Oil tries to push two press-fitted valve sleeves out of the underside of a damper block, and this part must hold them in. Their axes are 12 mm apart, 6 mm either side of the mid-plane. Each sleeve ends in a 1 mm thick flange under the block, with an outer flat 11.35 mm from the mid-plane that must be kept from turning. A 5 mm valve stem comes down through each. The thrust is up to 1.34 kN per sleeve, on both together. The block has M2.5 tapped holes 13.6 mm either side of the mid-plane, in line with the sleeves. It is 32 mm wide and reaches 11 mm ahead of that line; a neck stands 8 mm behind it. Rotating couplings begin 3.9 mm below the block. A motor mount supports the part from below, beyond 11.4 mm from the mid-plane. Make 3,000 a year.

It is a short beam: two loads in the middle, supports on the mount at both ends. The couplings allow 3.9 mm of height, so the plate is 3.5 mm thick and clears them by 0.4 mm. A channel 1.05 mm deep takes the flanges with 0.05 mm of play, which leaves 2.45 mm of metal. If the press fits carried nothing, the section across the stem holes would see 1,340 N × 5.4 mm / 13.2 mm³ = 548 MPa, over the yield even of 7075-T6. An aluminium plate therefore can't hold the sleeves by itself: it is some 45 MPa short. So the plate is of 17-4PH stainless steel, aged to H1025. Its yield of 1,000 MPa is 1.8 times the stress, in the same 3.5 mm and with no help from the press fits. What these carry is still to be tested. The steel plate weighs 12 g, where aluminium would weigh 4 g.

The channel is 22.8 mm wide, so its walls stand 0.05 mm outside the sleeves' flats and fix their angle without extra pins. The stems pass through 5.5 mm holes. The plate is 18.7 mm deep and fills the room before the neck, because width adds strength where height cannot. It is milled from plate that is already aged, with the channel and all holes cut from one side.

The model, in build123d:

```python
"""Sleeve retainer. It lies under both sleeves' flanges, and leads the oil's thrust of 1.3 kN on each into the mount's screws.

Its underside is at z = 0 and its top meets the block; the sleeves' axes stand at x = -20, and the front is toward -x.
Material: 17-4PH stainless steel, aged to H1025; aluminium would yield if the sleeves' press fits carried nothing.
"""

import math
from typing import NamedTuple
from build123d import *

BARREL_HALF = 16
BLOCK_FRONT = -31
NECK_FRONT = -12
PLUG_X = -20
PLUG_Y = 6
PLUG_D = 5
SLEEVE_FLANGE_T = 1
RETAINER_T, MOUNT_H, MOUNT_FLOOR, MOUNT_CHANNEL, MOUNT_SCREW = 3.5, 13.8, 3.3, 11.4, (PLUG_X, 13.6)


def outline(*runs):
    """A closed sketch through corners (x, y), rounded corners (x, y, radius) and lists of points, which are splines."""
    with BuildSketch(mode=Mode.PRIVATE) as sketch:
        with BuildLine():
            for run, following in zip(runs, runs[1:] + runs[:1]):
                if isinstance(run, list):
                    Spline(*run)
                a, b = run[-1] if isinstance(run, list) else run[:2], following[0] if isinstance(following, list) else following[:2]
                if a != b:
                    Line(a, b)
        make_face()
        for x, y, radius in (r for r in runs if isinstance(r, tuple) and len(r) == 3):
            fillet(sketch.vertices().sort_by_distance((x, y, 0))[0], radius)
    face = sketch.sketch.face()
    return face if face.normal_at().Z > 0 else -face


def panel(x0, x1, y0, y1, radius=0):
    return outline(*[(x, y, radius) if radius else (x, y) for x, y in ((x0, y0), (x1, y0), (x1, y1), (x0, y1))])


def along_z(sketch, z0, z1):
    return Solid.extrude(Plane.XY.offset(z0) * sketch, (0, 0, z1 - z0))


def aimed(at, way, x_dir=None):
    """A place whose z axis points along way."""
    return Plane(origin=at, x_dir=x_dir, z_dir=way).location


Z = Vector(0, 0, 1)
SIDES = (-1, 1)
COARSE = {1.6: 0.35, 2: 0.4, 2.5: 0.45, 3: 0.5, 4: 0.7, 5: 0.8, 6: 1, 8: 1.25, 10: 1.5}
POINT = math.tan(math.radians(20)) / 2  # a 140 degree drill's point, in diameters


class Bore(NamedTuple):
    """A hole from its mouth. kind: "drill", "flat" (flat floor), "ream", "bore" (flat floor, to a fit) or "tap"."""
    at: tuple
    way: Vector
    d: float
    depth: float
    kind: str = "drill"
    through: bool = False
    lead: float = 0  # chamfer or countersink at the mouth
    fine: float = 0  # pitch, if not coarse
    cone: float = 90  # the lead's whole angle; 60 lets a seal in
    square: bool = False  # a tapped hole with a flat floor

    @property
    def pitch(self):
        return self.fine or COARSE[self.d]

    @property
    def pilot(self):
        """Diameter and full depth of the drill that goes first."""
        if self.kind == "tap":
            return round(self.d - self.pitch, 2), self.depth + (0 if self.through else 2 * self.pitch)
        return (round(self.d - 0.2, 1), self.depth + (0 if self.through else 1)) if self.kind == "ream" else (self.d, self.depth)


def turned(profile):
    """A solid of revolution about z from (radius, z) corners."""
    return Solid.revolve(Plane.XZ * outline(*profile), 360, Axis.Z)


def drill(bores):
    for b in bores:
        r, (pilot, deep) = b.d / 2, b.pilot
        tip = 0 if b.through or b.square or b.kind in ("flat", "bore") or b.d > 14 else pilot * POINT
        corners = [(0, 0), (r + b.lead, 0), (r, b.lead / math.tan(math.radians(b.cone / 2))), (r, b.depth), (pilot / 2, b.depth), (pilot / 2, deep), (0, deep + tip)]
        add(aimed(b.at, b.way) * turned(list(dict.fromkeys(corners))), mode=Mode.SUBTRACT)


RETAINER_BORES = [Bore((PLUG_X, s * y, RETAINER_T), -Z, d, RETAINER_T, through=True) for y, d in ((PLUG_Y, PLUG_D + 0.5), (MOUNT_SCREW[1], 2.7)) for s in SIDES]


def mount_blank(top=MOUNT_H):
    return along_z(panel(BLOCK_FRONT, NECK_FRONT - 0.3, -BARREL_HALF, BARREL_HALF, 1), 0, top)


def mount_channel(floor=MOUNT_FLOOR, top=MOUNT_H):
    return along_z(panel(BLOCK_FRONT - 7, NECK_FRONT + 7, -MOUNT_CHANNEL, MOUNT_CHANNEL), floor, top)


def retainer_channel():
    return mount_channel(RETAINER_T - SLEEVE_FLANGE_T - 0.05, RETAINER_T)


with BuildPart() as retainer:
    add(mount_blank(RETAINER_T))
    add(retainer_channel(), mode=Mode.SUBTRACT)
    drill(RETAINER_BORES)

result = retainer.part
```
